Staff across a laboratory should see a robot's tower glow blue when it is live. Each of its two curved covers has slots with lamps behind them. Design what goes between lamps and slots, to spread the light and keep splashes out.
- Cover: sheet with an inner radius of 106.5 mm. Angles are about its centre, heights from its lower edge.
- Slots: 21, each 5 mm high, at heights of 81.5 to 581.5 mm, 25 mm apart. They start at −45° and end at 23° for the lowest, rising to 36° for the highest. Their round ends add 2.5 mm.
- Lamps: blue ones on a strip 20 mm wide, about 12 mm behind the sheet at 0°.
- Nothing may stand out beyond the cover.
- It meets 70% alcohol through the slots, at 15 to 40 °C.
- With one for each cover, 400 are needed a year.

One film behind all the slots replaces 21 separate strips. It is blue PET, 0.5 mm thick, bonded to the inside of the cover. The 20 mm of sheet between neighbouring slots gives the glue its area, and the film closes every slot to splashes.

It spans −50° to 41° and heights of 66 to 598 mm. That leaves nearly 7 mm for bonding beyond the longest slot's ends, and at least 13 mm below and above the outermost slots.

The film is laser-cut as a flat rectangle of about 169 × 532 mm and curved cold as it is glued in. Bending it to this radius strains its surface by 0.5 / (2 × 106.25) = 0.24%, which is elastic, so it needs no heat or forming tool.

How far the light carries has to be tested.

CAD program (OpenSCAD, mm):

```openscad
// Diffuser.

$fn = 360;

SHEET = 1.5;
SHELL_R = 108;
DIFFUSER_Z = [66, 598];
DIFFUSER_ARC = [-50, 41];
DIFFUSER_T = 0.5;  // a film, curved cold

// A rectangle between limits.
module span(xs, ys) {
    translate([xs[0], ys[0]])
        square([xs[1] - xs[0], ys[1] - ys[0]]);
}

// A band round z, from radius r outward.
module curved(r, thickness, angles, zs) {
    rotate([0, 0, angles[0]])
        rotate_extrude(angle = angles[1] - angles[0])
            span([r, r + thickness], zs);
}

curved(SHELL_R - SHEET - DIFFUSER_T, DIFFUSER_T, DIFFUSER_ARC, DIFFUSER_Z);
```
